- Closes the opening round a depth camera in the nose of a robotic mower.
- Must look black, yet let the depth sensor's infrared through.
- Sits in a recess 88.4 x 50.4 mm, 2 mm deep, with 1 mm corners, and must finish flush.
- Behind the recess is an opening of 76 x 38 mm, centred 2 mm above the recess's centre.
- Three camera rims come through to the front face. From the recess's centre (x, up): 27 x 17 mm with 6 mm corners at (−18.7, 4), 10 mm round at (7.9, 4), 6 mm round at (22.6, 4).
- Sun, water jets and the odd flung stone.
- 60,000 pieces a year.

Polycarbonate survives a stone where acrylic would crack, and can be tinted black while staying clear to infrared. Sun turns plain polycarbonate brittle and hazy, so the grade must be UV-stabilised. A polished mould gives the gloss directly.

The plate is 88 x 50 x 2 mm, which leaves 0.2 mm all round in its recess. It overlaps the opening behind by 6 mm at the sides, 4 mm above and 8 mm below, and that border takes the adhesive, so no screws show.

The three holes follow the camera's rims with 0.15 mm to spare on each side. The lenses look out directly rather than through the plate. Outline and holes are drafted by 1°, so the plate leaves a simple two-plate mould. A line 0.3 mm deep frames the lens field on the front.

The part in OpenSCAD (millimetres):

```openscad
// Window. Black, but clear to the depth sensor's infrared; the lenses stand in it.

$fn = 96;
eps = 0.01;

WINDOW_Z = 220;
WINDOW_W = 88;
WINDOW_H = 50;
WINDOW_T = 2;
LENSES = [[-17.2, 12], [7.9, 7], [22.6, 3]];  // x, diameter
LENS_Z = 224;

field = [0, LENS_Z - WINDOW_Z, 76, 37, 4];  // x, y, width, height, corner radius
GROOVE_Z = 1.7;
GROOVE_W = 0.7;

// The rounded rectangle [x, y, w, h, r] at z0, drawn in by the draft on its way to z1.
module prism(around, z0, z1, draft = 1, grow = 0) {
    r = around[4];
    less = (z1 - z0) * tan(draft);
    translate([around[0], around[1], z0])
        hull()
            for (i = [-1, 1], j = [-1, 1])
                translate([i * (around[2] / 2 - r), j * (around[3] / 2 - r), 0])
                    cylinder(h = z1 - z0, r1 = r + grow, r2 = r + grow - less);
}

// A round post: d across at z0, drawn in by the draft on its way to z1.
module peg(x, y, d, z0, z1, draft = 0.5) {
    h = z1 - z0;
    translate([x, y, z0])
        cylinder(h = h, r1 = d / 2, r2 = d / 2 - h * tan(draft));
}

// The rims round the camera's lenses.
module bezels(z0, z1, grow = 0, draft = 0) {
    y = LENS_Z - WINDOW_Z;
    prism([LENSES[0][0] - 1.5, y, 27, 17, 6], z0, z1, draft, grow);
    for (k = [1 : len(LENSES) - 1])
        peg(LENSES[k][0], y, LENSES[k][1] + 3 + 2 * grow, z0, z1, draft);
}

module groove() {
    difference() {
        prism(field, GROOVE_Z, WINDOW_T + eps, -5);
        prism(field, GROOVE_Z - eps, WINDOW_T + 2 * eps, 5, -GROOVE_W);
    }
}

module window() {
    difference() {
        prism([0, 0, WINDOW_W, WINDOW_H, 1], 0, WINDOW_T);
        bezels(-eps, WINDOW_T + eps, 0.15, -1);
        groove();
    }
}

window();
```
